Front nut of a preloaded pair on a 50 × 10 right-hand ball screw; 300 a year. Datum: front face, z inward, angles right-handed about z.

- Housing: bore 93 H7, face at z 18; six M10 from 0° on a 113 mm circle, heads sunk.
- Balls: 6.35 mm on a 51 mm circle.
- Two return tubes, 8 mm outside, 6.9 mm bore, enter from 270°. Legs 25.5 mm either side of the axis: z 26 and 56 at 0°, z 51 and 81 at 180°. Seats 12.5 mm from the axis.
- Clamp bar, 67 mm long: sole 33.5 mm from the axis; M4 at z 26.5, 53.5, 80.5.
- Wiper: 62.9 × 10 mm, in front; M4 set screws at z 4, 15° and 210°.
- Spacer at z 95: lip 61.95 × 2 mm.
- Key at 0°: 8 mm wide, base 38.5 mm from the axis, 16.5 mm inside; M3 at z 88.5.
- Grease: R 1/8, 270°, z 9.
- Thrust 57.7 kN either way.
- No helix grinding after hardening.

With no way to grind the track once it is hard, distortion decides the material. 31CrMoV9, already quenched and tempered, is turned, nitrided and lapped, which moves it far less than a quench.

The track is a Gothic arch of 3.3 mm radius, 0.52 of the ball. It runs right through, so the tool has free entry and exit, and 2.7 mm chamfers blunt its ends.

One flat-floored pocket takes both tubes and the bar, and leaves 4.8 mm of steel over the track. Oblong mouths make room for the tubes' bends. Each ball passage narrows at 10 degrees a side into the track, so balls meet no step.

The flange is 135 mm across. Its counterbores leave 7 mm under each head, where 57.7 kN over six bolts gives 27 N/mm² in shear. Behind it, a 2 mm relief lets the grinding wheel run out.

A 4 mm grease duct slopes from the port in the rim, over the wiper, into track that carries no balls.

The part in CadQuery (millimetres):

```python
"""Flanged nut."""

import math
import cadquery as cq

LEAD, TURNS, BALL_D, PITCH_R = 10, 2.5, 6.35, 25.5  # for a ball screw 50 x 10
LEAD_ANGLE = math.degrees(math.atan(LEAD / (math.tau * PITCH_R)))
ARCH_R, ARCH_OFFSET = 3.3, 0.085  # Gothic arch of nut and screw, square to the helix, contact at 47 degrees
BORE_D, BORE_EDGE = 52.5, 2.7  # chamfered to below the groove, which so ends blunt
CIRCUITS = (-15, 15)  # from the middle of a nut's tubes
HOUSING_D, EDGE = 93, 0.5  # the machine's bore, H7
BODY_D = HOUSING_D - 0.02  # g6
FLANGED_L, FLANGED_MIDDLE, FLANGED_POCKET = 95, 53.5, (18.5, 88)
FLOOR, POCKET_R = 33.5, 0.5  # axis to pocket floor, and its corner
FLANGE_D, FLANGE_T = 135, 18
RELIEF_W, RELIEF_DEPTH = 2, 0.3  # run-out for the grinding wheel
BOLTS, BOLT_CIRCLE, BOLT_D = 6, 113, 11  # for ISO 4762 M10
BOLT_HEAD_D, BOLT_HEAD_DEPTH = 17.5, 11
PORT_D = 9.73
PORT_DEPTH = 9
PORT_Z = 9
PORT_CORE_D, PORT_CORE_DEPTH = 8.6, 12
DUCT_D, DUCT_SLOPE, DUCT_L = 4, 9.5, 32  # rises over the wiper into the idle end of the groove
RECESS_D, RECESS_DEPTH = 62, 2.5  # takes a lip of the spacer
TUBE_D = 8
TUBE_WALL = 0.55
TUBE_RISE = TURNS * LEAD  # each leg is centred on the track at its tangent
SEAT = 12.5  # axis to the shoulder on which a leg stands
LEG_HOLE_D, PASSAGE_D = 8.2, TUBE_D - 2 * TUBE_WALL
BLEND_L, BLEND_ANGLE = 4.5, 10  # past the tangent each passage tapers into the raceway and leaves no step
BLEND_END_R = PASSAGE_D / 2 - BLEND_L * math.tan(math.radians(BLEND_ANGLE))
SLOT_W, SLOT_L, SLOT_DEPTH = 8.6, 6.5, 9  # room for the bend
SLANT = math.degrees(math.atan2(TUBE_RISE, 2 * PITCH_R))
SCREWS = (-27, 0, 27)  # each meets the bore where the groove is idle
SCREW_D = 4
AXIAL_PLAY = 4 * (math.sqrt((ARCH_R - BALL_D / 2) ** 2 - ARCH_OFFSET**2) - ARCH_OFFSET)  # of both nuts on the screw
SQUEEZE = 0.01  # presses the two nuts' balls onto opposite flanks of the screw with 4 kN
SPACER_T = 7 + AXIAL_PLAY + SQUEEZE
KEY_W, KEY_H, KEY_L, KEY_FLOOR = 8, 7, 40, 38.5  # DIN 6885 form E, h9 in N9 keyways
KEY_SCREW_X = 10
KEY_SCREW_D = 3
KEY_TAP_DEPTH = 5
KEY_CORE_D = 2.5
KEY_CORE_DEPTH = 6.5
KEYWAY_L = (KEY_L - SPACER_T) / 2 + 0.25
WIPER_SEAT_D = 63
WIPER_T = 10
SET_D = 4
SET_Z = 4
SET_THREAD_R, SET_CLEAR_D = BODY_D / 2, 4.8  # the flange is drilled clear of the tap's shank down to the body
SPOT_ANGLES = (66, 231)


def pocket_plane(middle, height=0):
    """Faces the pocket: x across it, y along the nut, z outward from the axis."""
    return cq.Workplane("XZ", origin=(0, -height, middle))


def legs(circuit=0):
    """Places of a tube's two legs in the pocket plane, with the way in which each bends."""
    return [(side * PITCH_R, circuit - side * TUBE_RISE / 2, 90 + side * 90 - SLANT) for side in (1, -1)]


def track_start(middle):
    """Height below the outer face at which the groove crosses +x."""
    return (middle + LEAD / 4) % LEAD - 2 * LEAD


def wiper_turn(middle):
    """Angle that brings a wiper's ridge into phase with the groove."""
    return -360 * track_start(middle) / LEAD


def set_angles(middle):
    return [wiper_turn(middle) + angle for angle in SPOT_ANGLES]


def groove_turn():
    depth = math.sqrt(ARCH_R**2 - ARCH_OFFSET**2) - ARCH_OFFSET
    flank = ARCH_R / math.sqrt(2) - ARCH_OFFSET
    return (
        cq.Workplane("XZ")
        .transformed(rotate=(LEAD_ANGLE, 0, 0))
        .moveTo(PITCH_R, depth)
        .threePointArc((PITCH_R + flank, flank), (PITCH_R + depth, 0))
        .threePointArc((PITCH_R + flank, -flank), (PITCH_R, -depth))
        .close()
        .sweep(cq.Wire.makeHelix(LEAD, LEAD, PITCH_R), isFrenet=True)
    )


def nut_outline(length):
    """Half section of a turned nut as (radius, height), from the wiper seat round the outside to the bore."""
    r, seat, recess, bore = BODY_D / 2, WIPER_SEAT_D / 2, RECESS_D / 2, BORE_D / 2
    rim = FLANGE_D / 2
    relief = [(r - RELIEF_DEPTH, FLANGE_T), (r - RELIEF_DEPTH, FLANGE_T + RELIEF_W), (r, FLANGE_T + RELIEF_W)]
    flange = [(rim, FLANGE_T - EDGE), (rim - EDGE, FLANGE_T), *relief]
    return [(bore, WIPER_T + BORE_EDGE), (bore + BORE_EDGE, WIPER_T), (seat, WIPER_T), (seat, EDGE), (seat + EDGE, 0),
            (rim - EDGE, 0), (rim, EDGE), *flange, (r, length - EDGE), (r - EDGE, length), (recess + EDGE, length), (recess, length - EDGE),
            (recess, length - RECESS_DEPTH), (bore + BORE_EDGE, length - RECESS_DEPTH), (bore, length - RECESS_DEPTH - BORE_EDGE)]


def radial(angle, radius, height):
    """A workplane whose z points away from the axis."""
    c, s = math.cos(math.radians(angle)), math.sin(math.radians(angle))
    return cq.Workplane(cq.Plane(origin=(radius * c, radius * s, height), xDir=(0, 0, -1), normal=(c, s, 0)))


def nut_body(length, middle, pocket):
    nut = cq.Workplane("XZ").polyline(nut_outline(length)).close().revolve(360, (0, 0, 0), (0, 1, 0))

    groove = groove_turn()
    for turn in range(1, length // LEAD + 3):  # raceway
        nut = nut.cut(groove.translate((0, 0, track_start(middle) + turn * LEAD)))

    nut = nut.cut(  # tube pocket
        cq.Workplane("XY")
        .box(2 * BODY_D, BODY_D, pocket[1] - pocket[0], centered=(True, False, False))
        .edges("|X")
        .fillet(POCKET_R)
        .translate((0, -FLOOR - BODY_D, pocket[0]))
    )

    holes = [leg for circuit in CIRCUITS for leg in legs(circuit)]
    for x, y, way in holes:  # oblong mouths
        nut = nut.cut(
            pocket_plane(middle, FLOOR)
            .transformed(offset=(x, y, 0), rotate=(0, 0, way))
            .center(SLOT_L / 2, 0)
            .slot2D(SLOT_L + SLOT_W, SLOT_W)
            .extrude(-SLOT_DEPTH)
        )
    nut = (  # leg seats and ball passages
        nut.copyWorkplane(pocket_plane(middle, FLOOR))
        .pushPoints([(x, y) for x, y, _ in holes])
        .cboreHole(PASSAGE_D, LEG_HOLE_D, FLOOR - SEAT, FLOOR)
    )
    for x, y, _ in holes:  # blends into the raceway
        nut = nut.cut(
            cq.Workplane(
                obj=cq.Solid.makeCone(
                    PASSAGE_D / 2, BLEND_END_R, BLEND_L, cq.Vector(x, 0, middle + y), cq.Vector(0, 1, 0)
                )
            )
        )
    nut = (  # M4 for the clamp bar
        nut.copyWorkplane(pocket_plane(middle, FLOOR))
        .pushPoints([(0, y) for y in SCREWS])
        .hole(SCREW_D, FLOOR - PITCH_R)
    )

    nut = nut.cut(radial(0, KEY_FLOOR, length).slot2D(2 * KEYWAY_L, KEY_W).extrude(2 * KEY_H))  # keyway
    nut = (  # M3 for the key
        nut.copyWorkplane(radial(0, KEY_FLOOR, length + SPACER_T / 2 - KEY_SCREW_X))
        .pushPoints([(0, 0)])
        .cboreHole(KEY_CORE_D, KEY_SCREW_D, KEY_TAP_DEPTH, KEY_CORE_DEPTH)
    )

    for angle in set_angles(middle):  # M4 for the wiper's set screws
        place = radial(angle, SET_THREAD_R, SET_Z)
        nut = nut.cut(place.circle(SET_D / 2).extrude(-(SET_THREAD_R - PITCH_R)))
        place = radial(angle, SET_THREAD_R, SET_Z)
        nut = nut.cut(place.circle(SET_CLEAR_D / 2).extrude(FLANGE_D / 2))
    return nut


def make_flanged_nut():
    nut = nut_body(FLANGED_L, FLANGED_MIDDLE, FLANGED_POCKET)
    nut = (
        nut.copyWorkplane(cq.Workplane(cq.Plane(origin=(0, 0, 0), xDir=(1, 0, 0), normal=(0, 0, -1))))
        .polarArray(BOLT_CIRCLE / 2, 0, 360, BOLTS)
        .cboreHole(BOLT_D, BOLT_HEAD_D, BOLT_HEAD_DEPTH, FLANGE_T)
    )
    nut = (
        nut.copyWorkplane(radial(270, FLANGE_D / 2, PORT_Z))
        .pushPoints([(0, 0)])
        .cboreHole(PORT_CORE_D, PORT_D, PORT_DEPTH, PORT_CORE_DEPTH)
    )
    duct = (
        radial(270, FLANGE_D / 2, PORT_Z)
        .transformed(offset=(0, 0, -PORT_CORE_DEPTH), rotate=(0, DUCT_SLOPE, 0))
        .workplane(offset=1)
        .circle(DUCT_D / 2)
        .extrude(-DUCT_L)
    )
    return nut.cut(duct)


result = make_flanged_nut()
```
